Right half of a toy robot's gear case; it locates motor, gears and leg pivots. Datum: output axis on the joint plane; x back, y up, z outward.

- Steel pins: gears, 2.0 at (-4.4, -9.0) and (5.6, -8.9), ending at z = 8.0; hip, 2.5 at (0, -18); link, 3.0 at (9.6, -24). The last two run on outward.
- Crank: 5.0 hub through the wall at (0, 0); its 15 mm disc starts at z = 8.0. The hip lever starts at z = 9.8.
- Gears reach z = 6.55; the two on the gear pins end at z = 1.2 and -0.8, in the order above. The crown wheel's back, at z = 4.3, is pushed outward above the axis.
- Motor, half in each side: upright on x = 0, front at y = 12.5; 20.1 across, 15.1 over flats, 25 long, boss 6.1.
- Body ribs at z = 9.2 to 10.2 carry the case in 4.1 holes at (8, 24).
- Left half: held by two 2.2 x 8 tapping screws at (10, 7.4) and (-3, -23.4), with a 2.0 peg at (-9.6, 7.6).
- Slide switch, to be backed: its pin side at x = 18, from y = 4.35 to 8.05 and z = 0.75 to 9.25.
- Wires pass above the hip lever, which is 2 thick and reaches y = 9.4; they must stay off it.
- Loads: 11 N at the teeth; 100 N from the link pin if a foot is held.
- 200,000 a year.

Gears mesh well only if all centres come from one piece, so this half carries every pin and half the motor's seat. ABS moulds accurately and is stiff enough for 11 N at the teeth.

The walls are 1.2 mm thick. The outer face lies at z = 7.8, 0.2 clear of the crank, and the inner at 6.6, where the crown wheel's hub runs against it.

The pins are pressed in by only 0.02 mm, because ABS creeps under more strain. They then stand up by themselves while the gears are dropped on. A 1.2 mm wall is too short to hold them square, so bosses give the hip pin a seat 2.6 mm long and the others 3 mm. The boss at (-4.4, -9.0) is cut back to clear the crown wheel, but only up to z = 4.5, 0.2 mm behind the wheel: carried on to the wall, the cut would open the seat toward the crank from z = 5.0 to 6.6, and only 1.4 mm would be closed all round. At the link pin, 100 N on 3 x 3 mm is 11 MPa.

A pad stands 0.1 mm behind the crown wheel where the motor's pinion pushes it. A strap runs up the motor's flat and hooks over its end. A 4 mm trunnion hangs the case in the body.

CAD program (build123d, mm):

```python
"""Gear case right.

X back, Y up; the output axis lies at (-8, 102), and the joint plane, where the mould parts, at z = 0.
It is drawn with its outside toward +Z and mirrored at the end, so the result's outside is toward -Z.
"""

import math
from functools import cache
from build123d import *

WALL = 1.5
DRAFT, LEAST_DRAFT, SHUT_OFF = 1.0, 0.6, 3  # degrees; the last where steel shuts on steel
PILOT_D, CLEAR_D, POST_D = 1.8, 2.6, 4.4
WELL_D, WELL_BOSS_D = 4.6, 6.8
PEG_D, PEG_L, PEG_POST_D, SOCKET_POST_D = 2.0, 2.5, 3.6, 4.3
PIN_PRESS = 0.02
PUSH, SLIP, RUN = 0.06, 0.1, 0.25  # fits with play, on the diameter
HIP_Y = -8
HIP_Z = 84
LINK_BACK, LINK_DOWN = 9.6, 6  # the link's pin lies this far behind and below the hip's
CRANK_Z = 102
SWITCH_AT = (-5, 108.2)
SWITCH_Y = 10
LINK_PIN_D = 3
MODULE = 0.5
SMALL_TEETH = 10
WHEEL_TEETH = 30
OUTPUT_TEETH = 32
IDLER_CENTRES = MODULE * (SMALL_TEETH + WHEEL_TEETH) / 2  # under load the play of the bores adds up to 0.18; the contact ratio is then 1.2
OUTPUT_CENTRES = MODULE * (SMALL_TEETH + OUTPUT_TEETH) / 2
IDLER_LEAN = 26  # the first cluster lies this many degrees ahead of straight below the crank
CASE_X, CASE_WALL, GEAR_PIN_D, GEAR_PIN_L = 7.8, 1.2, 2, 16
CASE_ROOM = CASE_X - CASE_WALL
CASE = ((-20.3, 115, 1), (-20.3, 104, 6), (-22.6, 90.4, 9), (-13.4, 75.2, 3), (5, 75.2, 3), (7.6, 91.6, 9), (5.4, 103.6, 6), (5.4, 115, 1))
CASE_SCREWS, CASE_PEGS = ((2, 109.4), (-11, 78.6)), ((-17.6, 109.6),)
WIRE_ROOF = (-12, 3.2, 112.1, 113.3)
GEAR_RUN = 0.1
PIN_SEAT = 3
MOTOR_D = 20.1
MOTOR_FLATS = 15.1
MOTOR_L = 25
MOTOR_CAP = 5
MOTOR_BOSS_D = 6.1
MOTOR_Z = 114.5
TRUNNION_Z = 126
TRUNNION_D = 4
CRADLE_X = 8.9
STRAP_W = 9
STRAP_LIP = 3.6
CROWN_ROOT = -2.8
CROWN_T = 1.5
CLUSTERS = ((-1.2, 1.4, 3.7), (0.8, 1.6, 5.6))  # (place, width of the wheel, width over all)
THRUST = 0.15
CRANK_HUB_D = 5
LEVER_X = 9.8
LEVER_T = 2
HIP_PIN_D = 2.5


def tan(degrees):
    return math.tan(math.radians(degrees))


def polar(origin, distance, degrees):
    return origin[0] + distance * math.cos(math.radians(degrees)), origin[1] + distance * math.sin(math.radians(degrees))


def rect(x0, x1, y0, y1, r=0):
    return (x0, y0, r), (x1, y0, r), (x1, y1, r), (x0, y1, r)


def outline(corners, grow=0.0, on_axis=False):
    """A face through corners (x, y, radius), grown all round."""
    spots, count = [Vector(c[0], c[1]) for c in corners], len(corners)
    hand = math.copysign(1, sum(spots[k - 1].cross(spots[k]).Z for k in range(count)))
    ends = []
    for k, corner in enumerate(corners):
        a, b = (spots[k] - spots[k - 1]).normalized(), (spots[(k + 1) % count] - spots[k]).normalized()
        turn = a.cross(b).Z
        grow_a, grow_b = (0 if on_axis and k == edge else grow for edge in (0, count - 1))
        spot = spots[k] + (a * grow_b - b * grow_a) * (hand / turn)
        radius = max(corner[2] + grow * math.copysign(1, turn * hand), 0.2) if len(corner) > 2 and corner[2] else 0
        half = math.acos(a.dot(b)) / 2
        ends.append((spot - a * radius * math.tan(half), spot + (b - a).normalized() * radius * (1 / math.cos(half) - 1), spot + b * radius * math.tan(half), radius))
    edges = []
    for k, (start, middle, end, radius) in enumerate(ends):
        edges.append(Edge.make_line(ends[k - 1][2], start))
        if radius:
            edges.append(Edge.make_three_point_arc(start, middle, end))
    return Face(Wire(edges))


def prism(corners, top, bottom=-1.0, grow=0.0, draft=DRAFT, true_at=0.0):
    """An outline drawn along Z with draft: it narrows upward, and has its sizes at the height true_at."""
    return Solid.make_loft([Pos(0, 0, z) * outline(corners, grow - (z - true_at) * tan(draft)).outer_wire() for z in (bottom, top)], ruled=True)


def rod(at, d, start, end, draft=0.0):
    """A round along Z, d across at start, that narrows toward end by its draft."""
    plane = Plane((at[0], at[1], start), x_dir=(0.6, 0.8, 0), z_dir=(0, 0, end - start))
    if not draft:
        return Solid.make_cylinder(d / 2, abs(end - start), plane)
    return Solid.make_cone(d / 2, d / 2 - abs(end - start) * tan(draft), abs(end - start), plane)


def core_pin(at, d, start, end, true_at):
    """A round with the least draft, narrowing toward end, that is d across at the height true_at."""
    return rod(at, d + 2 * abs(true_at - start) * tan(LEAST_DRAFT), start, end, LEAST_DRAFT)


def pin_seat(at, d, fit, start, end):
    """A hole for a steel pin of that size: a wider way in from below the parting, a cone, and a plain seat from start to end."""
    wide, way_in = d + fit + SLIP, start - SLIP / 2 / tan(5)
    return core_pin(at, wide, -3, way_in, way_in).fuse(rod(at, wide, way_in, start, 5), rod(at, d + fit, start, end)).clean()


def turned(profile, at=(0, 0), heading=0.0, grow=0.0):
    """A profile of (length, radius, corner radius) revolved about an axis that lies in the parting."""
    section = Rot(-90, 0, 0) * outline((profile[0], (profile[0][0], 0.5), *profile[1:-1], (profile[-1][0], 0.5), profile[-1]), grow, on_axis=True)
    return Pos(*at) * Rot(0, 0, heading) * Solid.revolve(section, 360, Axis.X)


def stub(start, end, d, at=(0, 0), heading=0.0, edge=0.0):
    """A round that lies in the parting; its ends are crowned 3 degrees for draft."""
    crown = d / 2 * tan(3)
    return turned(((start - crown, 0), (start, d / 2, edge), (end, d / 2, edge), (end + crown, 0)), at, heading)


def post(at, d=POST_D, bore=0.0, foot=-3.0):
    """A boss that grows from its foot up to the wall, cored down to the wall where it has a bore."""
    boss = rod(at, d, foot, 30, -LEAST_DRAFT)
    return boss - core_pin(at, bore, foot - 1, 31, max(foot, 0)) if bore else boss


def well(at, floor=WALL, d=WELL_D):
    return rod(at, d, floor, 32, -LEAST_DRAFT)


def screw_hole(at, floor=WALL):
    return rod(at, CLEAR_D, -2, floor + 0.4)


def peg(at, d=PEG_D, length=PEG_L, root=0.0):
    """A peg that points down from root, with a lead-in at its tip."""
    with BuildPart() as pin:
        add(rod(at, d, root + 0.6, root - length))
        chamfer(pin.edges().sort_by(Axis.Z)[0], 0.3)
    return pin.part


def moulded(skin, core, pegs=()):
    """The skin without the core and all that lies below the parting, then with the pegs, which may stand past it."""
    with BuildPart() as piece:
        add(skin)
        add(core, mode=Mode.SUBTRACT)
        add(Solid.make_box(400, 400, 50, Plane((-200, -200, -50))), mode=Mode.SUBTRACT)
        if pegs:
            add(list(pegs))
    return piece.part


def mirrored(piece, *planes):
    with BuildPart() as other:
        add(piece)
        for plane in planes:
            mirror(about=plane, mode=Mode.REPLACE)
    return other.part


CRANK = (HIP_Y, CRANK_Z)
FIRST_IDLER = polar(CRANK, IDLER_CENTRES, -90 - IDLER_LEAN)
SECOND_IDLER = polar(CRANK, OUTPUT_CENTRES, -90 - IDLER_LEAN + math.degrees(math.acos(OUTPUT_CENTRES / 2 / IDLER_CENTRES)))
IDLERS = (FIRST_IDLER, SECOND_IDLER)
HIP, LINK_HEAD = (HIP_Y, HIP_Z), (HIP_Y + LINK_BACK, HIP_Z - LINK_DOWN)
LEFT, RIGHT = 0, 1


def motor_seat(d, flat, low, high):
    return stub(low, high, d, (HIP_Y, 0), 90) & Solid.make_box(40, 60, 11, Plane((-30, 100, flat - 11)))


@cache
def case_form(side):
    top = MOTOR_Z + MOTOR_L + 0.1
    gear_fit, fit = (-PIN_PRESS, -PIN_PRESS) if side == RIGHT else (PUSH, SLIP)  # the steel pins are pressed into the right half; the gear pins locate the left one
    with BuildPart() as skin:
        add(prism(CASE, CASE_X))
        add(motor_seat(MOTOR_D + 2 * CASE_WALL + 0.2, CRADLE_X, MOTOR_Z - CASE_WALL - 0.4, top - MOTOR_CAP))
        # the seat is for a size 130 motor with a flush or a stepped cap; a strap runs up its flat and hooks over its end
        add(prism(rect(HIP_Y - STRAP_W / 2, HIP_Y + STRAP_W / 2, top - MOTOR_CAP - 2, top + CASE_WALL, 0.5), CRADLE_X, true_at=CRADLE_X))
        add(rod((0, TRUNNION_Z), TRUNNION_D, CRADLE_X + 2.2, 3, -0.5))
        add(rod(HIP, HIP_PIN_D + 2.6, LEVER_X - 0.2, CASE_X - 0.5, -DRAFT))
        add([rod(at, GEAR_PIN_D + 2.2, GEAR_PIN_L / 2 + 1.2, CASE_X - 0.5, -DRAFT) for at in IDLERS])
        if side == LEFT:
            add([well(at) for at in CASE_SCREWS], mode=Mode.SUBTRACT)
        else:  # a roof keeps the wires off the lever, and a fin backs the switch
            add(prism(rect(*WIRE_ROOF), LEVER_X + LEVER_T + 0.4, CASE_X - 0.5, true_at=LEVER_X))
            add(prism(rect(4.6, SWITCH_Y - 0.2, SWITCH_AT[1] - 2.2, SWITCH_AT[1] - 0.9), CASE_X - 0.6))
    with BuildPart() as core:
        add(prism(CASE, CASE_ROOM, -2, -CASE_WALL) & prism(rect(-30, 30, 60, MOTOR_Z - CASE_WALL - 0.2), 9, -3))
        add(motor_seat(MOTOR_D + 0.1, MOTOR_FLATS / 2 + 0.05, MOTOR_Z, top - 0.2))
        add(prism(rect(HIP_Y - STRAP_W / 2 - 1, HIP_Y + STRAP_W / 2 + 1, top - 1, top + CASE_WALL + 1), STRAP_LIP, -2, draft=SHUT_OFF))
        add(stub(MOTOR_Z - 3, MOTOR_Z + 1, MOTOR_BOSS_D + SLIP, (HIP_Y, 0), 90))
        # thrust bosses for the clusters; the first is cut back to clear the wheels on the output shaft,
        # in the right half only to just behind the crown gear, so that the pin's seat stays closed all round
        ends = [THRUST + (x + width if side == LEFT else -x) for x, _, width in CLUSTERS]
        cut_end = 9 if side == LEFT else CROWN_T - CROWN_ROOT + 0.2
        add(post(FIRST_IDLER, 5.4, foot=ends[0]) - rod(CRANK, 18.6, -3, cut_end), mode=Mode.SUBTRACT)
        boss = rod(SECOND_IDLER, 3.8, ends[1], 8, -LEAST_DRAFT)
        if side == RIGHT:
            add(boss, mode=Mode.SUBTRACT)
            back = CROWN_T - CROWN_ROOT + 0.1  # a pad backs the crown gear behind the motor's pinion
            add(prism(rect(HIP_Y - 1.5, HIP_Y + 1.5, CRANK_Z + 6.6, CRANK_Z + 7.8, 0.4), 8, back, draft=-DRAFT, true_at=back), mode=Mode.SUBTRACT)
        add(post(LINK_HEAD, LINK_PIN_D + 2.4), mode=Mode.SUBTRACT)
        add([pin_seat(HIP, HIP_PIN_D, fit, CASE_ROOM + 0.4, LEVER_X), pin_seat(LINK_HEAD, LINK_PIN_D, fit, CASE_X - PIN_SEAT, CASE_X + 0.4)])
        gear_seats = [pin_seat(at, GEAR_PIN_D, gear_fit, GEAR_PIN_L / 2 - PIN_SEAT, GEAR_PIN_L / 2 + 0.15) for at in IDLERS]
        add(gear_seats)
        add(rod(CRANK, CRANK_HUB_D + GEAR_RUN, 3, CASE_X + 0.4))
        if side == RIGHT:
            add([*(post(at) for at in CASE_SCREWS), *(post(at, SOCKET_POST_D, PEG_D + RUN) for at in CASE_PEGS)], mode=Mode.SUBTRACT)
            add([core_pin(at, PILOT_D, -3, CASE_X + 0.4, 0) for at in CASE_SCREWS])
        else:
            add([*(post(at, WELL_BOSS_D) for at in CASE_SCREWS), *(post(at, PEG_POST_D) for at in CASE_PEGS)], mode=Mode.SUBTRACT)
            add([screw_hole(at) for at in CASE_SCREWS])
    pegs = [peg(at) for at in CASE_PEGS] if side == LEFT else [boss.split(Plane.XY, Keep.BOTTOM) - gear_seats[1]]
    return skin.part, core.part, pegs


result = mirrored(moulded(*case_form(RIGHT)), Plane.XY)
```
